Inside a robot's wrist, one shaft runs through another. Yours is the inner one; it drives a mitre gear at the front. Positions are from the wrist's mounting face.

The outer shaft's bore is 22.2 between the bearings. At 47.5 to 54.5 a 6903 ball bearing (17 bore) takes the thrust, about 290 N rearward. A 20 mm lip seal sits at 55 to 61. At 383.5 to 395.5 a needle bearing runs straight on your shaft, at 20 mm. Then come a loose spacer, 396 to 401, and the gear's hub, 401 to 417, bore 17, with a 5 mm key. The gear must be held on.

At the rear a coupling, ending at 44.8, has a socket for 18 teeth of module 0.8; the motor's shaft reaches to 18. Your shaft slides in from the rear, and seal and ball bearing follow. Peak torque 24 Nm, 5,700 rpm. 300 a year.

The outer shaft's bore settles the middle: 20.64 mm bright bar fits with 0.8 mm all round and is left as drawn. Only the ends are turned.

Needles need a hard track, so the 42CrMo4 is induction hardened from the seal to the needles, and both 20 mm tracks are ground. Over the 338 mm between bearings the bar whirls at about 22,000 rpm, far above 5,700.

The step from 17 to 20 at 54.5 pushes the thrust into the ball bearing. A second step at 396 backs the spacer and gear. The gear sits on 17.01 with a 14 mm key, and a circlip groove at 417 holds it.

The spline runs from 19 to 35, 1 mm clear of the motor's shaft. A 12 mm neck ahead of it lets the cutter run out. It is the weakest place: 16 × 24,000 / (π × 12³) = 71 N/mm². Small cones at both 20 mm tracks lead in the seal and the needles.

The model, in build123d:

```python
"""A6 shaft."""

import math
from functools import cache
from typing import NamedTuple
from build123d import *

def polar(radius, angle):
    return radius * math.cos(math.radians(angle)), radius * math.sin(math.radians(angle))


def ring(circle, count, start=0):
    return [polar(circle / 2, start + k * 360 / count) for k in range(count)]


class Gear(NamedTuple):
    module: float
    teeth: int
    backlash: float  # taken off each tooth

    tip = property(lambda g: g.module * (g.teeth / 2 + 1))
    root = property(lambda g: g.module * (g.teeth / 2 - 1.25))


class Plug(NamedTuple):
    """A keyed circular plug, screwed on its socket."""
    thread: int
    pitch: float
    outside: float
    length: float


class Motor(NamedTuple):
    """A servo motor: its flange lies on z = 0 and its toothed shaft points up."""
    side: float
    length: float
    cap: float  # the resolver's cover, part of the length
    flange: float
    pilot: float
    circle: float
    screw: int
    shaft: float
    shoulder: float
    reach: float
    spline: Gear
    plug: Plug  # of power and brake
    spread: float  # between that plug and the resolver's

    spots = property(lambda m: ring(m.circle, 4, 45))
    plugs = property(lambda m: (m.plug, RESOLVER_PLUG))
    sockets = property(lambda m: [(way * m.spread / 2, (m.side + m.plug.outside) / 2 + 3, m.cap - m.length + 35) for way in (-1, 1)])


FOREARM_LENGTH = 1200
LEAD = 0.5
TIGHT = 0.01
KEYS = {17: (5, 5, 3, 2.3), 35: (10, 6, 3.7, 2.4), 52: (8, 7, 4, 3.3)}  # DIN 6885: width, height, depth in shaft, depth in hub; the hollow shafts take low keys
BEARING_6903 = (17, 30, 7)
NEEDLES = (20, 26, 12)
CIRCLIPS = {17: (16.2, 1, 1.1, 2.3, 3.8, 2.5), 34: (32.3, 1.5, 1.6, 3.8, 5.4, 4.6),
            35: (33, 1.5, 1.6, 3.9, 5.6, 4.6)}  # DIN 471: groove, thickness, slot, band, lugs; the shaft's end beyond the hub
A6_SEAL = (20, 28, 6)
WRIST_SPLINE = Gear(0.8, 18, 0.03)
MOTOR_PLUG = Plug(23, 1, 27, 48)
RESOLVER_PLUG = Plug(17, 1, 21, 40)
WRIST_MOTOR = Motor(126, 240, 14, 10, 110, 130, 8, 22, 8, 36, WRIST_SPLINE, MOTOR_PLUG, 44)  # IEC 60072 flange FF130
A5_MITRE_HUB, A6_MITRE_HUB = (14, 31, 52, 41, 61), (11, 17, 32, 20, 36)  # face width, bore, hub, from and to behind the apex
FOREARM_FRONT = 763
BODY_BACK = -18
WRIST_CENTRE = FOREARM_LENGTH - FOREARM_FRONT
RUN_OUT = 10
SPLINE_NECK = 12
A5_SHAFT_TO = WRIST_CENTRE - A5_MITRE_HUB[3]
A6_SHAFT_FROM, A6_SHAFT_TO = BODY_BACK + WRIST_MOTOR.reach + 1, WRIST_CENTRE - A6_MITRE_HUB[3]


def stepped(start, *steps, lead=LEAD):
    """A line of diameters from a height on, each (diameter, up to), chamfered at both ends; a negative lead suits a bore."""
    points = []
    for d, end in steps:
        points += [(d / 2, start), (d / 2, end)]
        start = end
    (r0, z0), (r1, z1) = points[0], points[-1]
    return [(r0 - lead, z0), (r0, z0 + abs(lead)), *points[1:-1], (r1, z1 - abs(lead)), (r1 - lead, z1)] if lead else points


def solid(start, *steps, lead=LEAD):
    return [(0, start), *stepped(start, *steps, lead=lead), (0, steps[-1][1])]


def coned(section, d, z, rise, length):
    """A half section whose corner at that diameter and height is eased by a cone, over which a seal slides."""
    k = section.index((d / 2, z))
    cone = [(d / 2 - rise, z), (d / 2, z + length)]
    return section[:k] + cone[::1 if section[k - 1][1] == z else -1] + section[k + 1:]


def clip_groove(d, hub, way):
    """The diameter and both heights of the groove beside a hub's face."""
    return CIRCLIPS[d][0], *sorted((hub, hub + way * CIRCLIPS[d][2]))


def clipped(d, seat, hub):
    """The last steps of a shaft: a hub's seat, the circlip's groove and the end."""
    groove, _, far = clip_groove(d, hub, 1)
    return (seat, hub), (groove, far), (seat, hub + CIRCLIPS[d][5])


SEAT_17 = 17 + TIGHT
KEY_LENGTHS = {17: 14, 35: 18, 52: 20}
A6_BAR = 20.637
NEEDLES_AT, THRUST_AT, A6_SEAL_TO = A5_SHAFT_TO - NEEDLES[2] - 0.5, 47.5, 61
THRUST_TO = THRUST_AT + BEARING_6903[2]
A6_SPLINE = 16
A6_SHAFT_SECTION = solid(A6_SHAFT_FROM, (2 * WRIST_SPLINE.tip, A6_SHAFT_FROM + A6_SPLINE), (SPLINE_NECK, A6_SHAFT_FROM + A6_SPLINE + RUN_OUT), (SEAT_17, THRUST_TO),
                         (A6_SEAL[0], A6_SEAL_TO + 4), (A6_BAR, NEEDLES_AT - 4), (NEEDLES[0], A5_SHAFT_TO), *clipped(17, SEAT_17, A6_SHAFT_TO))
A6_SHAFT_SECTION = coned(coned(A6_SHAFT_SECTION, NEEDLES[0], A5_SHAFT_TO, 0.3, -1), A6_SEAL[0], THRUST_TO, 0.5, 1.2)
A6_KEYS = (A6_SHAFT_TO - 8.5,)


def outline(points):
    """A sketch through corners (x, y), or (x, y, radius) where the corner is rounded."""
    with BuildSketch() as sketch:
        Polygon(*[p[:2] for p in points], align=None)
        for x, y, *radius in points:
            if radius:
                fillet(sketch.vertices().sort_by_distance((x, y, 0))[0], radius[0])
    return sketch.sketch


def turn(profile, on=Plane.XY, mode=Mode.ADD):
    """Revolves a half section of (radius, height) about the plane's normal."""
    return revolve(Plane(on.origin, on.x_dir, -on.y_dir) * outline(profile), Axis(on.origin, on.z_dir), mode=mode)


def pad(sketch, z0, z1, on=Plane.XY, mode=Mode.ADD, taper=0):
    """Extrudes a sketch from one height over the plane to another."""
    return extrude(on.offset(z0) * sketch, z1 - z0, taper=taper, mode=mode)


def key_shape(d, middle, length, mode):
    """A round-ended key as it lies in its shaft, on +x."""
    width, high, sunk, _ = KEYS[d]
    with BuildSketch() as slot:
        SlotOverall(length, width, rotation=90)
    return pad(slot.sketch, d / 2 - sunk, d / 2 - sunk + high, Plane((0, 0, middle), (0, 1, 0), (1, 0, 0)), mode)


def flank(gear, tip=0):
    """Radii from root to tip, each with half the tooth's angle there."""
    pitch, pressure = gear.module * gear.teeth / 2, math.radians(20)
    base = pitch * math.cos(pressure)
    start = max(base, gear.root)
    half = (math.pi * gear.module / 2 - gear.backlash) / 2 / pitch + math.tan(pressure) - pressure
    radii = [start + (gear.tip + tip - start) * part for part in (0, 0.15, 0.4, 0.7, 1)]
    points = [(r, math.degrees(half - math.tan(a := math.acos(base / r)) + a)) for r in radii]
    return [(gear.root, points[0][1])] * (start > gear.root) + points


@cache
def toothed(gear):
    """Involute teeth; one is centred on +x."""
    points, pitch, edges = flank(gear), 360 / gear.teeth, []
    for k in range(gear.teeth):
        up, down = ([polar(r, k * pitch + way * a) for r, a in points] for way in (-1, 1))
        edges += [Edge.make_three_point_arc(*side[-5::2]) for side in (up, down)]
        edges += [Edge.make_line(*side[:2]) for side in (up, down) if len(points) > 5]
        edges += [Edge.make_line(up[-1], down[-1]), Edge.make_line(down[0], polar(gear.root, (k + 1) * pitch - points[0][1]))]
    return Face(Wire(edges))


def teeth(gear, z0, z1):
    """Cuts the gaps into a blank that has been turned to the tip circle."""
    with BuildSketch() as gaps:
        Circle(gear.tip + 1)
        add(toothed(gear), mode=Mode.SUBTRACT)
    pad(gaps.sketch, z0, z1, mode=Mode.SUBTRACT)


def keyed_shaft(section, d, keys):
    with BuildPart() as shaft:
        turn(section)
        for middle in keys:
            key_shape(d, middle, KEY_LENGTHS[d], Mode.SUBTRACT)
    return shaft.part


with BuildPart() as shaft:
    add(keyed_shaft(A6_SHAFT_SECTION, 17, A6_KEYS))
    teeth(WRIST_SPLINE, A6_SHAFT_FROM, A6_SHAFT_FROM + A6_SPLINE)

result = shaft.part
```
